After a gripper's three jaws release a workpiece in a lathe chuck, this part presses on the work's end face with 5 to 8 N and seats it. Three sprung posts carry it at radius 16.25 mm and at 60, 180 and 300°; their 5.8 mm ends have M3 threads and two flats 4.5 mm apart and 0.8 mm high, and at rest they reach 6.6 mm in front of the jaw face, while the part's foremost point may be at most 16 mm in front of it. Fingers at 0, 120 and 240° work close to the axis and must pass freely, coolant is everywhere, and 600 are needed a year.

The part must reach widely over the work yet leave the fingers free, so it is a star with its arms on the posts' angles. Stainless sheet 4 mm thick resists coolant; the outline is laser cut and the rest milled.

The arms are 10 mm wide and reach radius 32 mm to support the work's face. In the fingers' directions the star reaches only about 6.5 mm from the axis.

Low-head M3 screws sit in 2.6 mm deep counterbores, with their 2 mm heads below the pressing face. The 3.4 mm holes let each post find its own bore by 0.2 mm.

Slots 4.9 mm wide and 0.6 mm deep in the back take the posts' flats, so no spanner is needed. The front face then stands 10 mm from the jaw face. Edges are chamfered 0.3 mm to spare the workpiece.

CAD program (build123d, mm):

```python
"""Pressure star.

z = 0 is the pressing face; z runs toward the gripper, whose jaw face lies at z = 10 at rest. +x points along the finger at 0°.
"""

import math
from build123d import *

LOBE_ANGLES = (60, 180, 300)  # posts and the star's arms
EDGE = 0.5  # radius on the corners of the arms' tips
LEAD_IN = 0.3  # chamfer of the outline's edges and of the counterbores
DRILL_POINT = 118
STAR_R, STAR_W, STAR_T, STAR_ROOT_R = 32, 10, 4, 5
STAR_HOLE_D = 3.4
STAR_BORE_D, STAR_BORE = 6, 2.6
KEY_SLOT_W, KEY_SLOT_L, KEY_SLOT = 4.9, 9, 0.6  # slot in the star's back for a post's flats
POST_R = 16.25


def tan(angle):
    return math.tan(math.radians(angle))


def point_length(d):
    return d / 2 / tan(DRILL_POINT / 2)


def bored(*steps, mouth=0.0, point=False):
    """What a hole takes away, along +z from its mouth; steps are (diameter, depth)."""
    first = steps[0][0] / 2
    outline, top = [(0, 0), (first + mouth, 0)], mouth
    for d, depth in steps:
        outline += [(d / 2, top), (d / 2, depth)]
        top = depth
    outline.append((0, top + point * point_length(steps[-1][0])))
    section = Wire.make_polygon([(r, 0, z) for r, z in dict.fromkeys(outline)])
    return Solid.revolve(Face(section), 360, Axis.Z)


def near(vertices, radius, within=0.05):
    return [v for v in vertices if abs(math.hypot(v.X, v.Y) - radius) < within]


def three_arms(radius, width, root, start=0):
    """Three arms that end on one circle, blended where they meet."""
    with BuildSketch() as outline:
        with PolarLocations(radius, 3, start):
            Rectangle(2 * radius, width)
        fillet(near(outline.vertices(), width / math.sqrt(3)), root)
        Circle(radius, mode=Mode.INTERSECT)
    return outline.sketch


def star_outline():
    arms = three_arms(STAR_R, STAR_W, STAR_ROOT_R, LOBE_ANGLES[0])
    with BuildSketch() as outline:
        add(arms)
        fillet(near(outline.vertices(), STAR_R), EDGE)
    return outline.sketch


def key_slot_outline():
    with BuildSketch() as outline:
        with Locations((POST_R, 0)):
            SlotOverall(KEY_SLOT_L, KEY_SLOT_W)
    return outline.sketch


outline, key_slot = star_outline(), key_slot_outline()
with BuildPart() as star:
    extrude(outline, STAR_T)
    chamfer(star.edges().filter_by(Plane.XY), LEAD_IN)
    with PolarLocations(POST_R, 3, LOBE_ANGLES[0]):
        add(bored((STAR_BORE_D, STAR_BORE), (STAR_HOLE_D, STAR_T), mouth=LEAD_IN), mode=Mode.SUBTRACT)
    for angle in LOBE_ANGLES:
        extrude(Rot(0, 0, angle) * Pos(0, 0, STAR_T) * key_slot, -KEY_SLOT, mode=Mode.SUBTRACT)

result = star.part
```
